Plastic covers over the base of an indoor robot stand on posts, four under each cover and 400 a year in all. Each post bridges the 161.4 mm between the steel floor's top, which has a 5.5 mm hole under it, and the underside of a 2.6 mm thick cover with a 4.5 mm hole above it. Visitors push on a cover with up to 200 N sideways, so a post sees 50 N at its top; the cover comes off for service from above.

A plain round bar with a thread in each end does the whole job, and 400 a year suit a bar lathe. The material is 6061.

The sideways push decides the diameter. 50 N at 161 mm is 8 N m, and a 14 mm bar then sees about 30 MPa. The same diameter gives a broad foot that stands square when it is drawn down on the floor.

The bottom takes an M5, which carries the bending and stays put. The top takes an M4 for the cover. Both threads are 12 mm deep. Different sizes also show which end is up. The edges have 0.5 mm chamfers.

CAD program (build123d, mm):

```python
"""Shell post. Holds a shell above the floor"""

from build123d import *

PITCH = {2: 0.4, 2.5: 0.45, 3: 0.5, 4: 0.7, 5: 0.8, 6: 1, 8: 1.25}
LEAD_IN = 0.5
FLOOR_Z, FLOOR_T = 50, 6
FLOOR_TOP = FLOOR_Z + FLOOR_T
SHELL_TOP = 220
SHELL_WALL = 2.6
POST_D = 14
UP = (0, 0, 1)
DOWN = (0, 0, -1)
STANDING, HANGING = (Align.CENTER, Align.CENTER, Align.MIN), (Align.CENTER, Align.CENTER, Align.MAX)


def facing(normal, points):
    return [Plane(point, z_dir=normal).location for point in points]


def holes(normal, points, d, depth):
    """Holes into a face that looks along normal."""
    with Locations(*facing(normal, points)):
        Cylinder(d / 2, depth, align=HANGING, mode=Mode.SUBTRACT)


def tapped(normal, points, d, depth):
    """Blind threads, with the tap drill's hole beyond them."""
    holes(normal, points, d, depth)
    holes(normal, points, round((d - PITCH[d]) * 20) / 20, depth + 2 * PITCH[d])


d = POST_D
length = SHELL_TOP - SHELL_WALL - FLOOR_TOP
top = 4
bottom = 5
depth = 12

with BuildPart() as made:
    Cylinder(d / 2, length, align=STANDING)
    chamfer(made.edges().filter_by(GeomType.CIRCLE), LEAD_IN)
    tapped(UP, [(0, 0, length)], top, depth)
    tapped(DOWN, [(0, 0, 0)], bottom, depth)

result = made.part
```
